A hollow sheet-metal door post, 630 mm tall, stands on each side of a robot's deck and needs a base to hold it down. Lengthwise positions count from the post's middle, crosswise ones from the robot's centre plane. Inside the post there are 113 mm lengthwise, and its outer wall's inner face is at 233.5 mm. The inner wall, from 211 to 212.5 mm, can end above the deck. Two M6 screws go into the deck at ±24 mm lengthwise, 189 mm out. A cable grommet with a 19 mm rim lies in the deck at 218 mm. A tug at the door puts 10 N m on a post lengthwise, so about 200 N on each screw. Yearly need: 120.

The screws lie inside the doorway, 22 mm from the post's inner wall, so the base has to reach out from under the post. A flat plate does that: 113 mm long, filling the post, and from 172 to 233.5 mm crosswise. The inner wall stands on top of it, and the screw heads stay in the open, where a key reaches them.

I cut it by laser from 6 mm S235 and weld it into the post. Each screw's 200 N at 22 mm bends half the plate's length, less the cable hole: 4,400 / (49 × 36 / 6) = 15 MPa. Stress would allow less, but at half the thickness the plate would be eight times as flexible, and a tall post shows every bit of that at its top.

A 20 mm hole clears the grommet's rim. The plate is symmetrical lengthwise, so it suits both posts.

The part in build123d (millimetres):

```python
"""Post foot."""

from build123d import *

DECK_TOP = 535
SHEET = 1.5
BEAM_Y = 172
PORTAL_X = (90, 206)
PORTAL_Y = 235
POST_IN = 211
FACE_X = PORTAL_X[1]
FOOT_T, POST_CABLE_AT = 6, (148, 218)
UP = (0, 0, 1)
REAR = (1, 0, 0)
RIGHT = (0, 1, 0)
SIDES = (-1, 1)
CUT = Mode.SUBTRACT
HANGING = (Align.CENTER, Align.CENTER, Align.MAX)
CLEAR = {3: 3.4, 4: 4.5, 5: 5.5, 6: 6.6}


def site(x, y, z, out=UP):
    """The place of a fastener: where its head bears, and the way the head faces."""
    return Location(Plane((x, y, z), z_dir=out))


def sunk(sites, depth):
    return [s * Pos(0, 0, -depth) for s in sites]


def holes(sites, d, depth, start=0):
    with Locations(*sunk(sites, start)):
        Cylinder(d / 2, depth, align=HANGING, mode=CUT)


def across(axis, at):
    """The sketch plane square to an axis: (y, z) for x, (x, z) for y, (x, y) for z."""
    return {"x": Plane.YZ.offset(at), "y": Plane.XZ.offset(-at), "z": Plane.XY.offset(at)}[axis]


def outline(corners):
    """A polygon; a third number rounds that corner."""
    with BuildSketch() as sketch:
        with BuildLine():
            Polyline(*[c[:2] for c in corners], close=True)
        make_face()
        for corner in corners:
            if len(corner) > 2:
                fillet(sketch.vertices().sort_by_distance((*corner[:2], 0))[0], corner[2])
    return sketch.sketch


def prism(corners, axis, start, end, mode=Mode.ADD):
    extrude(across(axis, start) * outline(corners), amount=end - start, dir={"x": REAR, "y": RIGHT, "z": UP}[axis], mode=mode)


LONG_BEAMS = [Rot(0, 0, 180), Location()]
BEAM_HEAD_Y = BEAM_Y + 17
PORTAL_SCREW_X = (124, 172)
PORTAL_SCREWS = [site(x, s * BEAM_HEAD_Y, DECK_TOP + FOOT_T) for s in SIDES for x in PORTAL_SCREW_X]
DOOR_IN = FACE_X - SHEET
POST_ROOM_X, POST_ROOM_Y = (PORTAL_X[0] + SHEET, DOOR_IN), (POST_IN + SHEET, PORTAL_Y - SHEET)


def post_plate(half, y0):
    return [(-half, y0, 2), (half, y0, 2), (half, POST_ROOM_Y[1], 2), (-half, POST_ROOM_Y[1], 2)]


POST_HALF = (POST_ROOM_X[1] - POST_ROOM_X[0]) / 2
POSTS = [Pos(POST_CABLE_AT[0], 0, 0) * turn for turn in LONG_BEAMS]

with BuildPart() as p:
    prism(post_plate(POST_HALF, BEAM_Y), "z", DECK_TOP, DECK_TOP + FOOT_T)
    holes([POSTS[1].inverse() * s for s in PORTAL_SCREWS[2:]], CLEAR[6], FOOT_T)
    holes([site(0, POST_CABLE_AT[1], DECK_TOP + FOOT_T)], 20, FOOT_T)

result = p.part
```
